A card rack slides into a cabinet like a drawer, and this part is its front end and its handle. Full, the rack weighs 2.5 kg and is 408 mm long; people will also carry it by this end alone.

Measure from the deck it slides on and from the rack's centre line. The rack is 181 wide and 63 high, and the next one stands 1 mm away. Its base offers M3 threads in its end face at x ±70, z 5, and its middle comb one at x 0, z 40. Two thin side combs need their tops held upright: each has a 2 mm pin at x ±88, z 50, which stands out 4 mm. The cabinet's closed door is 68 mm ahead of the rack's end face. Gloved hands, wiped with alcohol. 200 a year.

Front and handle are one length of 6063 handle profile, sawn to 181, so there is no separate grip to fit. Left sharp, the sawn ends would tear gloves, so their edges are broken by 0.3 before the part is anodised.

The section is a 6 mm wall, 63 high, with a flange of the same thickness along its top that ends in a hollow roll of 17. The roll hangs down from the flange, and 20 is open between it and the wall. Gloved fingertips are some 15 thick, so they hook behind the roll with 5 to spare; a gap of 9.5 would keep them out, and the rack couldn't be carried safely by this end. The roll reaches 43 ahead of the rack's end, still 25 short of the door.

Carried by the roll alone, the rack pulls on the upper screw: 25 N x 204 / 40 = 128 N, or 25 N/mm² in an M3. Three countersunk M3 screws therefore suffice, and their heads don't catch gloves or wipes.

The holes for the combs' pins are reamed through the wall, in the same jig as the countersinks. The part is anodised black.

The model, in CadQuery:

```python
"""Rack front."""

import math
import cadquery as cq

BOTH = (-1, 1)
EDGE_BREAK = 0.3  # on cut edges that a hand meets
CLEARANCE = {2.5: 2.9, 3: 3.4, 4: 4.5, 5: 5.5, 6: 6.6, 8: 9, 10: 10.5}
SUNK_HEAD = 2.24  # times the thread's diameter, ISO 10642
RACK_W = 181
RACK_LENGTH = 408
RACK_H = 63
FRONT_T = 6
GRIP_R, GRIP_REACH = 8.5, 30.5  # the roll along a rack's front; 20 is open behind it, for gloved fingertips
BASE_SCREW_Z = 5
END_SCREW_XZ = [(-70, BASE_SCREW_Z), (70, BASE_SCREW_Z), (0, 40)]  # into the base and the centre comb
SCREW_D = 3
COMB_DOWEL_XZ = (RACK_W / 2 - 2.5, 50)  # front and back hold the side combs' tops upright
COMB_DOWEL_D = 2


def make_rack_front():
    face = -RACK_LENGTH / 2
    roll = face - GRIP_REACH - FRONT_T + 2
    # where the roll meets the underside of the top
    meet = roll + math.sqrt(GRIP_R**2 - (GRIP_R - FRONT_T) ** 2)
    front = (
        cq.Workplane("YZ")
        .moveTo(face, 0)
        .lineTo(face, RACK_H)
        .lineTo(roll, RACK_H)
        .threePointArc((roll - GRIP_R, RACK_H - GRIP_R), (meet, RACK_H - FRONT_T))
        .lineTo(face - FRONT_T, RACK_H - FRONT_T)
        .lineTo(face - FRONT_T, 0)
        .close()
        .moveTo(roll, RACK_H - GRIP_R)
        .circle(GRIP_R - 4)
        .extrude(RACK_W / 2, both=True)
    )
    front = front.faces("<X or >X").edges().chamfer(EDGE_BREAK)  # the sawn ends
    outside = cq.Workplane("XZ", origin=(0, face - FRONT_T, 0))
    front = (
        front.copyWorkplane(outside)
        .pushPoints(END_SCREW_XZ)
        .cskHole(CLEARANCE[SCREW_D], SUNK_HEAD * SCREW_D, 90)
    )
    return (
        front.copyWorkplane(outside)
        .pushPoints([(s * COMB_DOWEL_XZ[0], COMB_DOWEL_XZ[1]) for s in BOTH])
        .hole(COMB_DOWEL_D)
    )


result = make_rack_front()
```
